Each tube in our centrifuge rotor sits in a removable holder. Please design that holder; with six per machine we need 6,000 a year.

- Tube: 50 mL conical, 29.3 mm across, 115 mm long, 72 g filled, cap 35 mm across and 13 mm high. The standard bore is 30.2 to 31 mm. A 6 g rubber cushion puts 5 mm under the tip.
- Rotor: a 36 mm hole through 27 mm of metal, tilted 45 degrees, its lower end outward. Round the hole is a recess, 40 mm across and 2 mm deep, then a flat seat out to 46 mm. The seat's centre is 65 mm from the rotor's axis.
- The tube's tip should lie about 127 mm from the axis. Nothing may reach beyond 140 mm.
- Speed: 4,750 rpm. Stress is to stay under a third of yield.

It slides in and out by hand, and is washed and autoclaved at 121 °C.

At 4,750 rpm the holder's own weight is part of the load, so I want a light, strong metal: 7075-T6, turned from bar and anodised. It weighs about 76 g. With tube and cushion, 0.154 kg × 497² × 0.09 m = 3.4 kN, of which 2.4 kN pulls along the tube.

- **Collar:** 44 mm across and 5 mm thick, it hangs on the flat seat. Taken as a ring bent over a 3 mm arm, it sees about 15 MPa. A 1 mm flange, as on a drawn cup, would see 25 times that, nearly 400 MPa.
- **Root:** a 2 mm radius under the collar lies in the rotor's recess. The peak is there, estimated at 127 MPa and still to be tested.
- **Body:** the upper 29 mm has 0.08 mm of play in the hole. Below that the outside tapers to a 1.5 mm wall, since the load falls toward the tip.
- **Bore:** 30.6 mm, with a drill-point floor 2.5 mm thick, whose point lies 93 mm below the seat. The tip lies at 127 mm, and the holder sweeps 138 mm.

The model, in CadQuery:

```python
"""Shield."""

from math import radians, tan
import cadquery as cq

RIM_T = 27
PLACE_D = 36
RELIEF_DEPTH = 2
SHIELD_BORE, SHIELD_DEPTH, SHIELD_POINT = 30.6, 93, 118  # tube 50 hole
SHIELD_WALL, SHIELD_FLOOR, SHIELD_PLAY, SHIELD_RIM, SHIELD_RIM_T = 1.5, 2.5, 0.08, 44, 5


def shield_cone(r):
    """Height of the shield's drilled floor over its point."""
    return r / tan(radians(SHIELD_POINT / 2))


bore, land, tip = SHIELD_BORE / 2, (PLACE_D - SHIELD_PLAY) / 2, -SHIELD_DEPTH - SHIELD_FLOOR

result = (
    cq.Workplane("XZ")
    # outside, from its tip to its collar, which seats on z = 0
    .moveTo(0, tip)
    .lineTo(3, tip)
    .lineTo(bore + SHIELD_WALL, tip + shield_cone(bore))
    .lineTo(land, -RIM_T - 2)
    .lineTo(land, -RELIEF_DEPTH)
    .tangentArcPoint((land + RELIEF_DEPTH, 0), relative=False)
    .lineTo(SHIELD_RIM / 2, 0)
    .lineTo(SHIELD_RIM / 2, SHIELD_RIM_T)
    # bore, from its chamfered mouth to its drilled floor
    .lineTo(bore + 0.5, SHIELD_RIM_T)
    .lineTo(bore, SHIELD_RIM_T - 0.5)
    .lineTo(bore, shield_cone(bore) - SHIELD_DEPTH)
    .lineTo(0, -SHIELD_DEPTH)
    .close()
    .revolve(360, (0, 0, 0), (0, 1, 0))
)
```
